The rod links an air piston to the head of a toggle linkage. Zero is the floor of the piston's seat, which is 10 mm wide and 2 mm deep; an M5 screw comes through it and reaches 6.7 mm into the rod. Around the screw, a recess in that floor, 7.8 mm wide and 0.8 mm deep, holds an O-ring 5.5 x 1, which seals the screw's hole against the rod's end. At 74.5 mm lies a sensor flag, 1 mm thick with a 6.75 mm hole, to be clamped and centred. Straight after it comes the linkage head, with a 6.7 mm seat 2 mm deep, then an M6 thread down to 12 mm.

The rod slides 39.4 mm in a bronze bush of 10.03 mm and a lip seal for 10 mm, whose lips are 9.4 mm when free. It is fitted through that seal from behind the lips, piston end first. It pushes with 295 N and pulls with 247 N; rollers take the side load. Oil-free air, greased once, 1,500 a year.

Wear and sealing decide this part; the loads are small. C45 bright bar is turned, ground to 9.96 mm and hard chromed to 9.98 mm, which leaves 0.05 mm in the bush. There are no spanner flats; the rod is held in a collet for tightening.

The piston end tapers to 9.3 mm over 1 mm. That is under the free lips' 9.4 mm, so they ride up the cone and don't fold. Its M5 thread is 8.5 mm deep. The flat face around the thread squeezes the O-ring and, at 9.3 mm, bears on the floor outside the 7.8 mm recess.

At the other end the shoulder clamps the flag. A 6.6 mm pilot, 2.5 mm long, passes through the flag and 1.5 mm into the head's seat, so it centres both, which the thread alone wouldn't. The M6 stud follows a 4.6 mm relief. Tightened to 3 Nm, about 2.5 kN, the relief sees 150 MPa.

CAD program (build123d, mm):

```python
"""Rod. From the piston's end, whose cone enters the rod seal from behind its lips."""

from math import radians, tan
from build123d import *

M5 = (5, 0.8, 4.2)
M6 = (6, 1.0, 5.0)
LEAD_IN = 0.3  # chamfer on seats and on what enters them
SEAL_LEAD = 1
ROD_D, ROD_L, ROD_TIP_D, ROD_STUD, ROD_RELIEF_D, ROD_RELIEF = 9.96, 74.5, 9.3, 11.5, 4.6, 2
ROD_PILOT_D, ROD_PILOT_L = 6.6, 2.5  # centres the flag and the rod head
ROD_THREAD, ROD_DRILL = 8.5, 11


def outline(*corners):
    """A face through corners (x, y) or (x, y, radius)."""
    points = [c[:2] for c in corners]
    clockwise = sum(a[0] * b[1] - a[1] * b[0] for a, b in zip(points, points[1:] + points[:1])) < 0
    with BuildSketch() as sketch:
        Polygon(*(points[::-1] if clockwise else points), align=None)
        for x, y, radius in (c for c in corners if len(c) == 3):
            fillet(sketch.vertices().sort_by_distance((x, y, 0))[0], radius)
    return sketch.face()


def turned(*corners):
    """A solid of revolution about z through corners (diameter, z)."""
    with BuildPart() as part:
        revolve(Plane.XZ * outline(*[(c[0] / 2, *c[1:]) for c in corners]), Axis.Z)
    return part.part


def drilled(d, depth, thread=None, thread_depth=0, flat=False):
    """A drilled hole from z = 0 down, with its point and its thread."""
    point = [(d, -depth), (0, -depth - (0 if flat else d / 2 / tan(radians(70))))]
    mouth = [(thread, 0), (thread, -thread_depth), (d, -thread_depth)] if thread else [(d, 0)]
    return turned((0, 0), *mouth, *point)


def tapped(thread, thread_depth, depth, flat=False):
    return drilled(thread[2], depth, thread[0], thread_depth, flat)


def cut(tool, *places):
    """Takes a tool out of the part being built, at each place."""
    add([place * tool for place in places], mode=Mode.SUBTRACT)


pilot, tip = ROD_L + ROD_PILOT_L, ROD_L + ROD_STUD
with BuildPart() as rod:
    add(turned((0, 0), (ROD_TIP_D, 0), (ROD_D, SEAL_LEAD), (ROD_D, ROD_L - LEAD_IN), (ROD_D - 2 * LEAD_IN, ROD_L),
               (ROD_PILOT_D, ROD_L), (ROD_PILOT_D, pilot - LEAD_IN), (M6[0], pilot), (ROD_RELIEF_D, pilot), (ROD_RELIEF_D, pilot + ROD_RELIEF),
               (M6[0], pilot + ROD_RELIEF), (M6[0], tip - 0.7), (M6[0] - 1.4, tip), (0, tip)))
    cut(tapped(M5, ROD_THREAD, ROD_DRILL), Rot(180, 0, 0))

result = rod.part
```
